Below the port door of a small aircraft a strip of body skin runs past the edge of the cabin floor. This part ties the two together.

- Floor: top face at height 737.5 mm, outer edge 582 mm from the centre line. It is 2.5 mm aluminium sheet and overhangs its frame by 177 mm.
- Skin: 5.8 mm ABS. Its inner face is curved and leaning, roughly 610 mm from the centre line here.
- A door seal is glued inside the skin, down to a height of 754 mm. Keep below it.
- A boarding passenger may put a foot on it: 900 N downward.
- The floor can be drilled; the skin's outside must stay unmarked.
- Wet shoes, -20 °C.

Quantity: 100 a year.

One face must match a curved, leaning skin and the other a flat floor. A printed nylon block does both without a tool, and nylon stands wet and frost.

The outside must stay clean, so the block is glued to the skin and screwed to the floor with one M5 screw. It is 80 mm long and stands 14 mm high on the floor, which ends at 751.5 mm, 2.5 mm below the seal. Past the floor's edge a toe runs on down the skin to 710 mm. The glued face of about 80 × 50 mm sees 900/4000 = 0.2 MPa in shear from a foot.

Shear is not the worst of it. A foot on the middle of the block stands about 30 mm inboard of the skin beside it, and the thin floor gives too much to be counted on. Without the toe the glue may have to hold 900 × 30 = 27 000 Nmm on a face 16 mm high along its slope: 27 000/(80 × 16²/6) = 8 MPa, pulling its upper edge open. That is too much for glue on nylon, and the same moment goes on into the skin just below: 27 000/(80 × 5.8²/6) = 60 MPa, where ABS bears about 40.

The toe cures both. It makes the glued face 50 mm high along its slope, on which even the full 27 000 Nmm comes to 27 000/(80 × 50²/6) = 0.8 MPa. The skin leans inward as it goes down, so at the toe's end it is less than 13 mm outboard of the foot and sees at most 900 × 13/(80 × 5.8²/6) = 26 MPa. The toe starts 584 mm from the centre line, 2 mm clear of the floor's edge, and so the block still goes in from the side.

Inboard it starts 545 mm from the centre line, so 37 mm rest on the floor. The screw stands at 560 mm, 22 mm in from the floor's edge.

The model, in FreeCAD:

```python
"""Port sill cleat."""

import FreeCAD as App
import Part
from FreeCAD import Vector
import math

POD = [(586, -1000, -750, -550, 16, 2.4, 2.4), (596, -1305, -700, -215, 370, 3.4, 3.2), (640, -1430, -620, 30, 545, 4.8, 3.5),
       (760, -1470, -480, 295, 640, 5, 3.6), (920, -1490, -330, 540, 668, 5, 3.6), (1120, -1502, -230, 740, 685, 5, 3.6),
       (1380, -1338, -200, 910, 705, 5, 3.6), (1650, -1068, -200, 960, 695, 5, 3.6), (1830, -820, -200, 975, 680, 5, 3.6),
       (1905, -710, -200, 990, 662, 4.8, 3.6), (1935, -645, -130, 875, 630, 4.3, 3.6), (1952, -604, -50, 798, 614, 4, 3.4),
       (1980, -600, -50, 790, 610, 4, 3.4)]
RIDGE, RIDGE_W = 2.5, 400  # a faint ridge along the middle gives the halves their draft
SKIN = 5.8
BOND = 0.12
SILL_Y, SILL_X, SILL_H = -660, 545, 14
SILL_TOE = (584, 710)  # x of its inner face, just past the floor's edge, and z of its end; it spreads a foot's pull on the glue
FRAME = (40, 80)
KEEL_Z = 695
FLOOR_T = 2.5
FLOOR_Z = KEEL_Z + FRAME[1] / 2 + FLOOR_T
CLEAR = {3: 3.4, 4: 4.5, 5: 5.5, 6: 6.6, 8: 9, 10: 10.2, 12: 12.2}


def faired(rows, count, ease):
    """Rows on the cubic B-spline that the given rows control, closer together at its ends."""
    spans, out = len(rows) - 3, []
    knots = [0] * 3 + list(range(spans + 1)) + [spans] * 3
    for i in range(count):
        t = spans * (i / (count - 1) - ease * math.sin(2 * math.pi * i / (count - 1)))
        k = min(int(t), spans - 1)
        d = list(rows[k:k + 4])
        for r in (1, 2, 3):
            for j in range(3, r - 1, -1):
                a = (t - knots[k + j]) / (knots[k + j + 4 - r] - knots[k + j])
                d[j] = [p + (q - p) * a for p, q in zip(d[j - 1], d[j])]
        out.append(d[3])
    return out


def superellipse(c, s, n):
    return (abs(c) ** n + abs(s) ** n) ** (-1 / n)


def waterline(z, front, mid, rear, half, ahead, behind, count=56):
    ring = []
    for k in range(count):
        c, s = -math.sin(2 * math.pi * k / count), math.cos(2 * math.pi * k / count)
        n, long = (ahead, mid - front) if s < 0 else (behind, rear - mid)
        r = superellipse(c, s, n)
        ring.append(Vector(half * r * c, mid + long * r * s, z))
    return ring


def ridge(x):
    return math.tan(math.radians(RIDGE)) * max(0, RIDGE_W - abs(x)) ** 2 / (2 * RIDGE_W)


def normals(net, capped):
    """The outward normals of a skin. Its rings run upward; ring number capped is flat, the other ends are upright."""
    out, last = [], len(net) - 1
    for j, ring in enumerate(net):
        rises = [b - a if 0 < j < last else Vector(0, 0, 1) for a, b in zip(net[max(j - 1, 0)], net[min(j + 1, last)])]
        out.append([Vector(0, 0, 1 if j else -1) if j == capped else (ring[(k + 1) % len(ring)] - ring[k - 1]).cross(rise).normalize() for k, rise in enumerate(rises)])
    return out


def sunk(net, depth, capped):
    return [[p - n * depth for p, n in zip(*rows)] for rows in zip(net, normals(net, capped))]


def loop(ring):
    curve = Part.BSplineCurve()
    curve.interpolate(Points=ring, PeriodicFlag=True, Parameters=[float(k) for k in range(len(ring) + 1)])
    return Part.Wire([curve.toShape()])


def pod_net():
    net = [waterline(*row) for row in faired(POD, 31, 0.12)]
    return [[p + n * ridge(p.x if j else 0) for p, n in zip(*rows)] for j, rows in enumerate(zip(net, normals(net, 0)))]


def pod_core(depth):
    """All that lies deeper than depth under the pod's skin."""
    return Part.makeLoft([loop(ring) for ring in sunk(pod_net(), depth, 0)], True, False, False, 8)


def span(x0, x1, y0, y1, z0, z1):
    return Part.makeBox(x1 - x0, y1 - y0, z1 - z0, Vector(x0, y0, z0))


def drill(part, places, d, depth, lead=1):
    """Plain holes down the -z of each place."""
    for at in places:
        part = part.cut(Part.makeCylinder(d / 2, depth + lead, at - Vector(0, 0, depth)))
    return part


SILL_SCREW = Vector(SILL_X + 15, SILL_Y, FLOOR_Z + SILL_H)

cleat = pod_core(SKIN + BOND).common(span(SILL_X, 900, SILL_Y - 40, SILL_Y + 40, SILL_TOE[1], FLOOR_Z + SILL_H))
cleat = cleat.cut(span(0, SILL_TOE[0], SILL_Y - 50, SILL_Y + 50, 0, FLOOR_Z))  # room for the floor
cleat = drill(cleat, [SILL_SCREW], CLEAR[5], SILL_H + 1)

result = cleat
Part.show(result)
```
